This piece closes a window in the rear panel of a rack case and carries the motherboard's standard openings. x from the case's middle, y forward from its rear face, z from its underside; mm.

- Rear panel: window x −102 to 203, z 13 to 121; inner face y = 1. M3 screws come through it at x −68, 50 and 168, z 128.9, and from below at the same x, y = 8, where the module rests at z = 2.
- I/O shield: opening 158.75 × 44.45, centred x −21.9, z 34.0, inner face y = 15.
- Seven PCI brackets against that face: first centre x 70.3, pitch 20.32. Tab undersides at z 123.9; M3 tab screws 9.2 toward −x from each centre, at y 9.4. Tangs 10.2 wide, 0.8 thick, down to z 4.7.
- Seats for two 60 mm fans, holes 50 square, above the I/O opening; let warm air out elsewhere.
- Must conduct to the panel. 3,000 a year.

The brackets need a wall at y = 15, a ledge at z = 123.9 and something to hold their tangs. I fold all three from 1 mm galvanised DX51D. The top ledge runs back toward the panel and turns up behind it in a 12 mm tab with three threads; the lower flange takes the other three.

For each tang a strap is sheared out of the wall, 2.3 proud, leaving 1.3 mm behind it for the 0.8 mm tang. Slots 13 mm wide leave webs of only 7.3 mm, so each web has a rib 0.5 high and 84 long.

Straps, ribs and collars all need forming tools, so a turret punch that carries them makes the blank and a press brake the five bends. A progressive die would not repay its cost at 3,000 a year. The fan seats are rings of 5.4 mm openings with 1.6 mm bars between them. Two-column groups of 5 mm square vents fill the space beside them.

CAD program (CadQuery, mm):

```python
"""Rear module."""

import math

import cadquery as cq

T, R = 1, 1  # sheet and inside bend radius
BEND = R + T
FLANGE_SCREW = 8
COLLAR_H = 1.1
SLOT_PITCH = 20.32
BRACKET_SCREW = 5.6
CARD_TAB = 108.3
BOARD_T = 1.6
MODULE_Y, POST_H = 15, 14
ATX_X = 189.5
ATX_Z = POST_H + BOARD_T
IO = (158.75, 44.45)
IO_AT = (ATX_X - 131.98 - IO[0] / 2, ATX_Z - 3.8 + IO[1] / 2)
VENT = 5
VENT_PITCH = 7.5
MODULE_X, MODULE_W, MODULE_TOP, MODULE_TAB = 50, 311, ATX_Z + CARD_TAB, 12
MODULE_SCREW_PITCH, MODULE_SCREW_Z = 118, MODULE_TOP + 5
RING_X, RING_Z, RING_PITCH, RING_SQUARE, RING_HOLES, RING_HOLE, RING_EYE = -19.5, 90.5, 74, 57, 50, 5.5, 8
RINGS, RING_W, SPOKE = (12, 19, 26), 5.4, 1.6
SIDE_VENT_ROWS = 7
SLOT_X = [70.3 + i * SLOT_PITCH for i in range(7)]
SLOT_W, SLOT_Z = 13, 21
RIB, RIB_H, RIB_Z = (2, 84), 0.5, 70
BRIDGE, BRIDGE_H, BRIDGE_Z = (17, 3), 2.3, 10
COVER_W = 18.42
X, Y, Z = cq.Vector(1, 0, 0), cq.Vector(0, 1, 0), cq.Vector(0, 0, 1)


def grid(dx, dy, nx, ny, at=(0, 0)):
    return [(at[0] + (i - (nx - 1) / 2) * dx, at[1] + (j - (ny - 1) / 2) * dy) for j in range(ny) for i in range(nx)]


SCREW_X = [MODULE_X + i * MODULE_SCREW_PITCH for i in (-1, 0, 1)]
MODULE_TAPS = [(x, MODULE_SCREW_Z) for x in SCREW_X]
SILL_TAPS = [(x, FLANGE_SCREW) for x in SCREW_X]
COVER_TAPS = [(x - COVER_W / 2, MODULE_Y - BRACKET_SCREW) for x in SLOT_X]
RIBS = [(x + SLOT_PITCH / 2, RIB_Z) for x in SLOT_X[:-1]]


def wall():
    """The wall's inner face; the sheet lies on its positive side, toward the panel."""
    return cq.Workplane("XZ", origin=(0, MODULE_Y, 0))


def flange(corner, back, out, width, height, t=T, r=R):
    """A flange with its bend. corner: middle of the outside corner line; back: toward the sheet that it is bent from."""
    c = r + t
    outer, inner = c - c * math.sqrt(0.5), c - r * math.sqrt(0.5)
    return (
        cq.Workplane(cq.Plane(origin=corner, xDir=back, normal=back.cross(out)))
        .moveTo(c, 0)
        .threePointArc((outer, outer), (0, c))
        .lineTo(0, height)
        .lineTo(t, height)
        .lineTo(t, c)
        .threePointArc((inner, inner), (c, t))
        .close()
        .extrude(width / 2, both=True)
    )


def collars(body, plane, z, points, d, h):
    """Tapped collars, drawn out of the sheet's far face, which lies at z; the sign of h is their direction."""
    drawn = cq.Workplane(plane, origin=z).pushPoints(points).circle((d + T) / 2).extrude(h)
    taps = cq.Workplane(plane, origin=z).pushPoints(points).circle(d / 2).extrude(max(T, abs(h)), both=True)
    return body.union(drawn).cut(taps)


def ring_grille():
    grille = wall().circle(RINGS[0] + RING_W).circle(RINGS[0]).extrude(T)
    for r in RINGS[1:]:
        grille = grille.union(wall().circle(r + RING_W).circle(r).extrude(T))
    grille = grille.intersect(wall().rect(RING_SQUARE, RING_SQUARE).extrude(T))
    spoke = wall().rect(2 * RING_SQUARE, SPOKE).extrude(T)
    for i in range(4):
        grille = grille.cut(spoke.rotate((0, 0, 0), (0, 1, 0), i * 45))
    return (
        grille.edges("|Y")
        .fillet(T / 2)
        .union(wall().circle(RING_EYE / 2).extrude(T))
        .union(wall().rarray(RING_HOLES, RING_HOLES, 2, 2).circle(RING_HOLE / 2).extrude(T))
    )


def bridge(x):
    """A strap sheared out of the wall, behind which a bracket's tang sits."""
    half, w = BRIDGE[0] / 2, BRIDGE[1]
    top = [(-half, 0), (BRIDGE_H - half, BRIDGE_H), (half - BRIDGE_H, BRIDGE_H), (half, 0)]
    return cq.Workplane("XY", origin=(x, MODULE_Y, BRIDGE_Z)).polyline(top).close().extrude(w / 2, both=True)


sill, length = 2 * T, MODULE_W - 2 * BEND
middle, height = (sill + MODULE_TOP) / 2, MODULE_TOP - sill - 2 * BEND
vents = [
    point
    for at in grid(RING_PITCH, 0, 3, 1, (RING_X, RING_Z + VENT_PITCH / 2))
    for point in grid(VENT_PITCH, VENT_PITCH, 2, SIDE_VENT_ROWS, at)
]
module = (
    wall()
    .moveTo(MODULE_X, middle)
    .rect(length, height)
    .moveTo(*IO_AT)
    .rect(*IO)
    .pushPoints(vents)
    .rect(VENT, VENT)
    .extrude(T)
)
grille = ring_grille()
for x, z in grid(RING_PITCH, 0, 2, 1, (RING_X, RING_Z)):
    module = module.cut(grille.translate((x, 0, z)))

module = (
    module.union(flange((MODULE_X, MODULE_Y, sill), Z, -Y, length, MODULE_Y - T - BEND))
    .union(flange((MODULE_X, MODULE_Y, MODULE_TOP), -Z, -Y, length, MODULE_Y - T - BEND))
    .union(flange((MODULE_X, T, MODULE_TOP - T), Y, Z, length, MODULE_TAB))
)
for s in (-1, 1):
    module = module.union(
        flange((MODULE_X + s * MODULE_W / 2, MODULE_Y, middle), X * -s, -Y, height, MODULE_Y - T)
    )

# the slots run on through the top bend
module = module.cut(
    cq.Workplane("XY", origin=(0, MODULE_Y, SLOT_Z))
    .pushPoints([(x, 0) for x in SLOT_X])
    .rect(SLOT_W, 2 * BEND + T)
    .extrude(MODULE_TOP)
)

# ribs with walls at 45 degrees, embossed from the wall's outer face
ribs = (
    cq.Workplane("XZ", origin=(0, MODULE_Y - T, 0))
    .pushPoints(RIBS)
    .box(RIB[0] + 2 * RIB_H, RIB[1] + 2 * RIB_H, 2 * RIB_H)
    .faces("<Y")
    .edges()
    .chamfer(RIB_H)
)
module = module.union(ribs).cut(ribs.translate((0, T, 0)))

for x in SLOT_X:
    module = module.union(bridge(x)).cut(bridge(x).translate((0, -T, 0)))

module = collars(module, "XZ", (0, 2 * T, 0), MODULE_TAPS, 3, -COLLAR_H)
module = collars(module, "XY", (0, 0, sill + T), SILL_TAPS, 3, COLLAR_H)
module = collars(module, "XY", (0, 0, MODULE_TOP - T), COVER_TAPS, 3, -COLLAR_H)

result = module
```
